- Lower half of a clamp that grips a robot wheel's fixed 20 mm axle and keeps it from turning.
- Datum: the axle's axis. The axle has a flat 8.5 mm below it, about 10.5 mm wide, and is gripped over 45 mm.
- The upper half is 50 mm wide; its lower face is 5 mm below the axis. It has four M8 threads at 17.5 mm to either side, in two rows 25 mm apart, 10 mm from each end.
- The motor reacts on the axle with up to 50 N m.
- The wheel bends the axle in the clamp with 82 N m, at most double.
- The cap comes off whenever a wheel is changed.
- 80 a year.

A plain flat bar against the axle's flat is enough: friction holds the torque, and the flat backs it up. Four M8 screws at 10 N m give about 6.2 kN each, 25 kN in all. With 0.15 friction on flat and seat, that resists 25 × 0.15 × (8.5 + 10) = 69 N m, above the motor's 50.

The same force bends the cap. Each side carries 12.5 kN at about 15 mm from the pressure on the flat, or 186 N m. On 45 × 12 mm that is 172 MPa. The axle's bending adds to this at one end, so 6061-T6, which yields at about 275 MPa, needs the margin. At 10 mm thick the screws alone would bring about 250 MPa.

The cap's face lies 3.5 mm below the upper half, so the screws always pull on the axle and never close the gap. The piece is 50 × 45 × 12 mm, sawn from bar, with four 9 mm holes drilled in a jig.

The model, in FreeCAD:

```python
"""Axle cap. Bears on the axle's flat, and so takes the motor's reaction.

The axle's axis is z, which runs outward from the tyre's middle; y points up.
"""

import FreeCAD as App
import Part
from FreeCAD import Vector

CLEAR = {3: 3.4, 4: 4.5, 5: 5.5, 6: 6.6, 8: 9}
AXLE_FLAT = 8.5
CLAMP_END = -105
BRACKET_FACE = -55
BRACKET_THICK = 5
BRACKET_BACK = BRACKET_FACE - BRACKET_THICK
BLOCK_WIDTH = 50
CAP_THICK = 12
CLAMP_BOLTS = [(x, z) for x in (-17.5, 17.5) for z in (-70, -95)]

part = Part.makeBox(
    BLOCK_WIDTH,
    CAP_THICK,
    BRACKET_BACK - CLAMP_END,
    Vector(-BLOCK_WIDTH / 2, -AXLE_FLAT - CAP_THICK, CLAMP_END),
)
holes = [
    Part.makeCylinder(CLEAR[8] / 2, CAP_THICK, Vector(x, -AXLE_FLAT, z), Vector(0, -1, 0))
    for x, z in CLAMP_BOLTS
]

result = part.cut(holes)
Part.show(result)
```
